- Encloses the motor behind a robot head's upright plate and anchors the cable conduit. Measure back from the plate's rear face, down from its top edge, x from its middle, to the right as seen from the front.
- Plate: 71.8 wide, 10 thick. M3 threads in its top edge at x = ±21, 5 ahead of the rear face; in its rear face at ±24, 82 down.
- A key hole, 3.4 across, in the top edge at x = 13, 7.2 ahead of the rear face, must stay open.
- Motor: 42 square, axis at x = 13, 24 down, reaching 34 back. On its back a round brake, 39 across, reaches 48 back. Their plugs are fitted from the sides.
- Conduit elbow, M20: x = -2, 55 down, facing rearward. A 4 mm air tube leaves at x = 28, 63 down.
- An outer cover lifts off upward: inside 72.6 wide, 52.8 back, 3.8 above the plate.
- The head passes over a housing whose top is 76 down. Below that only 6 mm behind the plate is free, down to 92.
- 400 a year.

The hood must hold the conduit while the outer cover comes away, so it bolts to the plate by itself. One strip of 1.2 mm steel, 71.8 wide, with three bends makes roof, rear wall, floor and a lip. The sides stay open for the plugs, and the outer cover closes them.

The rear wall's inner face is 51.4 back, 3.4 behind the brake. The floor's underside is 72.5 down and passes 3.5 above the housing. The lip turns down against the plate; with its screw heads it is under 3 mm thick, inside the 6 mm free there.

Two screws in the roof and two in the lip hold the wall at both ends against the pull of the conduit. The wall has a 20.4 hole for the elbow and an 8 hole for the tube's grommet. A notch 5 wide and 6 deep in the roof's front edge keeps the key hole open. Screw holes are 3.8, to take up what bending leaves. It is powder coated.

CAD program (FreeCAD, mm):

```python
"""Motor hood. Closes the head behind the Z motor, and carries the conduit's elbow and the air tube's grommet; the plugs are reached by its open sides.
The plate's rear face lies at y = 27 and its top edge at z = 427; y runs to the rear and z up."""

import math
import FreeCAD as App
import Part
from FreeCAD import Vector

SHEET = 1.2  # all covers
BEND = 1.2  # inside radius
PLATE = 10  # thickness of the upright plate
COVER_HOLE = 3.8
COVER_PLAY = 0.4  # a side, between a bent, coated cover and the plate that it goes over
GLAND_THREAD = 20
RAM_NOSE = 27
HEAD_HALF = 37.5
HEAD_IN = HEAD_HALF - SHEET
Z_PLATE_HALF = HEAD_IN - COVER_PLAY
Z_PLATE_FACE, Z_PLATE_Z = RAM_NOSE - PLATE, (256, 427)
HOOD_HALF, HOOD_REAR, HOOD_UNDER, HOOD_LIP, HOOD_SCREW_X, HOOD_LIP_SCREW = Z_PLATE_HALF, 79.6, 354.5, 339, 24, 345
HOOD_TOP_SCREWS, HOOD_NOTCH = (-21, 21), (5, 6)  # the notch lies over the set screws' key hole
ELBOW_AT = (-2, 372)
GROMMET_AT, GROMMET_HOLE = (28, 364), 8  # in the hood's rear wall, so that the head cover lifts off
Z_DRIVE_X = 13
UP = Vector(0, 0, 1)
FRONT = Vector(0, -1, 0)
REAR = Vector(0, 1, 0)


def outline(corners):
    """A face through square corners (point, radius)."""
    points = [p for p, radius in corners]
    starts, middles, ends = [], [], []
    for k, (p, radius) in enumerate(corners):
        back = (points[k - 1] - p).normalize() * radius
        ahead = (points[(k + 1) % len(points)] - p).normalize() * radius
        starts.append(p + back)
        middles.append(p + (back + ahead) * (1 - math.sqrt(0.5)))
        ends.append(p + ahead)
    edges = []
    for k, (p, radius) in enumerate(corners):
        edges.append(Part.LineSegment(ends[k - 1], starts[k]).toShape())
        if radius:
            edges.append(Part.Arc(starts[k], middles[k], ends[k]).toShape())
    return Part.Face(Part.Wire(edges))


def folded(path, radius=BEND):
    """The section of a sheet that lies to the left of a path of square corners."""
    ways = [(Vector(*b) - Vector(*a)).normalize() for a, b in zip(path, path[1:])]
    near, far = [], []
    for k, point in enumerate(path):
        before, after = ways[max(k - 1, 0)], ways[min(k, len(ways) - 1)]
        turn = round(before.cross(after).z)
        shift = (before + after if turn else after) * SHEET
        near.append((*point, {1: radius + SHEET, -1: radius, 0: 0}[turn]))
        far.append((point[0] - shift.y, point[1] + shift.x, {1: radius, -1: radius + SHEET, 0: 0}[turn]))
    return near + far[::-1]


def drilled(points, out, d, depth):
    """The drill's cylinders, from points of a face inwards."""
    return [Part.makeCylinder(d / 2, depth, Vector(*p), out * -1) for p in points]


top = Z_PLATE_Z[1] + SHEET
section = folded([(RAM_NOSE + SHEET, HOOD_LIP), (RAM_NOSE + SHEET, HOOD_UNDER), (HOOD_REAR, HOOD_UNDER), (HOOD_REAR, top), (Z_PLATE_FACE, top)])
hood = outline([(Vector(-HOOD_HALF, y, z), radius) for y, z, radius in section]).extrude(Vector(2 * HOOD_HALF, 0, 0))

cuts = drilled([(x, RAM_NOSE, HOOD_LIP_SCREW) for x in (-HOOD_SCREW_X, HOOD_SCREW_X)], FRONT, COVER_HOLE, SHEET)
cuts += drilled([(x, Z_PLATE_FACE + PLATE / 2, top) for x in HOOD_TOP_SCREWS], UP, COVER_HOLE, SHEET)
cuts += drilled([(ELBOW_AT[0], HOOD_REAR, ELBOW_AT[1])], REAR, GLAND_THREAD + 0.4, SHEET)
cuts += drilled([(GROMMET_AT[0], HOOD_REAR, GROMMET_AT[1])], REAR, GROMMET_HOLE, SHEET)

notch = Part.makeBox(HOOD_NOTCH[0], 2 * HOOD_NOTCH[1], SHEET, Vector(Z_DRIVE_X - HOOD_NOTCH[0] / 2, Z_PLATE_FACE - HOOD_NOTCH[1], top - SHEET))
cuts.append(notch.makeFillet(1, [e for e in notch.Edges if e.BoundBox.ZLength > SHEET / 2]))

result = hood.cut(cuts).removeSplitter()
Part.show(result)
```
